When the crane brakes, an axle resting on its rear carrying hook can slide off backwards. Add a stop behind the seat.

The hook is a 15 mm steel plate. Measure x along it from its own zero line, toe to the negative side, and y from its top edge. The shank runs from x = -20 to 18. The foot's upper edge is at y = -186 and runs from the shank to x = -66. A plastic pad raises the seat to y = -176. Two M6 threads go right through the foot at y = -204 and must stay open; a sensor sits above y = -110.

The axle pushes square to the plate with up to 400 N. 12 a year.

A small plate welded flat on the hook's back gives the axle something to lean on, and adds no screws that could work loose. It is S355, 5 mm thick, cut by laser.

It stands up to y = -150, which is 26 mm above the seat. Its lower edge at -196 laps the foot by 10 mm for the weld and stays 5 mm clear of the M6 threads. Sideways it runs from x = -62, just inside the toe, to 12, so it also overlaps the shank. The axle pushes it away from the hook, so only the welds hold it: it needs 3 mm fillets along its upper and upright edges on the shank, as well as along its lower edge.

If the weld on the foot alone held it, 400 N at the top edge would bend a strip about 42 mm wide, 46 mm above that weld: 400 x 46 / (42 x 5² / 6) = 105 MPa. The plate would bear that, but the weld, with a throat of 2.1 mm, would not: 400 x 46 / (42 x 2.1² / 6) = 596 MPa. So the welds on the shank must not be left out. The upper one is 32 mm long and level with the push. Even alone, with the push at x = -40, 36 mm from its middle, it sees only 400 / (2.1 x 32) + 400 x 36 / (2.1 x 32² / 6) = 46 MPa.

The upper corner toward the toe is sloped and rounded, so that the axle isn't caught as the hook slides in.

The part in CadQuery (millimetres):

```python
"""Hook cheek."""

import cadquery as cq

WEB_T = 5


def make_hook_cheek():
    return (
        cq.Workplane("XY")
        .polyline([(-62, -196), (12, -196), (12, -150), (-40, -150), (-62, -162)])
        .close()
        .extrude(WEB_T)
        .edges("|Z and (<Y or >X)")
        .fillet(3)
        .edges("|Z")
        .edges(cq.selectors.BoxSelector((-63, -163, -1), (-39, -149, WEB_T + 1)))
        .fillet(6)
    )


result = make_hook_cheek()
```
